A vertical slide runs through the middle of a moving carriage. To its right, screw heads and the upper end of a drive housing lie open on the carriage plate. This part covers them from the front, the right and above.

Datum: the slide's centre line, the carriage plate's front face, and the lower of two fixing posts.
- Posts: M4 threads in end faces 70 mm in front of the plate, 68 mm right of centre, at heights 0 and 112 mm.
- The slide's widest parts pass 32 mm right of centre, over the full height.
- The plate's right edge is at 82 mm up to a height of 40 mm, and steps in to 73 mm from 54 mm upward.
- On that edge, centred at height 20 mm, sits a round strike pad, 31.75 mm across and 6 mm thick. It overhangs the plate's front face by 9.9 mm; end buffers strike it at 88 mm.
- The plate's top is at 130 mm. Cover from there down to below the lower post.
- The underside stays open for a drive housing.
- The carriage accelerates at 5 m/s², so keep it light. It comes off for service from the front.
- 40 a year.

Three closed sides and little weight suggest folded sheet. I use 1.52 mm aluminium 5052-H32, which bends without cracking; it is laser cut, folded, tumbled and anodised.

The front panel lies on the two posts and is held through two 4.5 mm holes. It is 47 mm wide, from the side wall's outer face at 80 mm to 33 mm from the centre line, which leaves 1 mm to the passing slide.

A side wall and a roof fold back from the front panel and stop 1 mm short of the carriage plate, so that the posts alone set the position. For the same reason the side wall stands 2 mm inside the plate's edge. At 82 mm, flush with that edge, its outer face would lie against the back of the strike pad over 9 mm of depth, with no gap, and a bend only 1° too open would carry the wall's end 1.2 mm into the pad. At 80 mm the same bend still leaves 0.8 mm. Side and roof are not joined; the roof ends where the side's bend begins, so the flat blank folds without the two colliding.

The cover is 168 mm high and ends 38 mm below the lower post. Its lower corner beside the slide has a 12 mm radius.

CAD program (CadQuery, mm):

```python
"""Right cheek. Guard beside the slide, about its upper front edge, in line with the carriage plate's outer edge. With side = -1 the program gives the left-hand cover, whose roof is 30.5 mm shorter to let a stop on the slide pass."""

import cadquery as cq

CLEAR = {3: 3.4, 4: 4.5, 5: 5.5, 6: 6.6, 8: 9}
SHEET, BEND_R = 1.52, 1.6
CARRIAGE_HALF = 82
CHEEK_OUT = 80  # outer face of the side wall, 2 mm clear of the strike pad on the carriage's edge
CARRIAGE_Z = (1903, 2080)
CHEEK_POST, CHEEK_IN, CHEEK_LOW, CHEEK_SCREW_X, CHEEK_SCREW_Z = 70, 33, 1912, 68, (1950, 2062)
STOP_H = 30.5


def folded(plane, a, b, length, t=SHEET, r=BEND_R):
    """Sheet folded at right angles. The outer corner is at the plane's origin, with legs a along x and b along y."""
    bend = r + t
    return (
        cq.Workplane(plane)
        .moveTo(a, 0)
        .lineTo(bend, 0)
        .tangentArcPoint((0, bend), relative=False)
        .lineTo(0, b)
        .lineTo(t, b)
        .lineTo(t, bend)
        .tangentArcPoint((bend, t), relative=False)
        .lineTo(a, t)
        .close()
        .extrude(length)
    )


side = 1

w, h, deep, bend = CARRIAGE_HALF - CHEEK_IN, CARRIAGE_Z[1] - CHEEK_LOW, CHEEK_POST + SHEET - 1, BEND_R + SHEET
roof = w if side > 0 else w - STOP_H
inset = CARRIAGE_HALF - CHEEK_OUT

wall_plane = cq.Plane(origin=(-inset, 0, -h), xDir=(0, 1, 0), normal=(0, 0, 1))
roof_plane = cq.Plane(origin=(-roof, 0, 0), xDir=(0, 0, -1), normal=(1, 0, 0))
screws = (
    cq.Workplane("XZ")
    .pushPoints([(CHEEK_SCREW_X - CARRIAGE_HALF, z - CARRIAGE_Z[1]) for z in CHEEK_SCREW_Z])
    .circle(CLEAR[4] / 2)
    .extrude(-SHEET)
)

cheek = (
    folded(wall_plane, deep, w - inset, h - bend)
    .union(folded(roof_plane, 20, deep, roof - inset - bend))
    .edges("|Y and <X and <Z")
    .fillet(12)
    .cut(screws)
)

result = cheek if side > 0 else cheek.mirror("YZ")
```
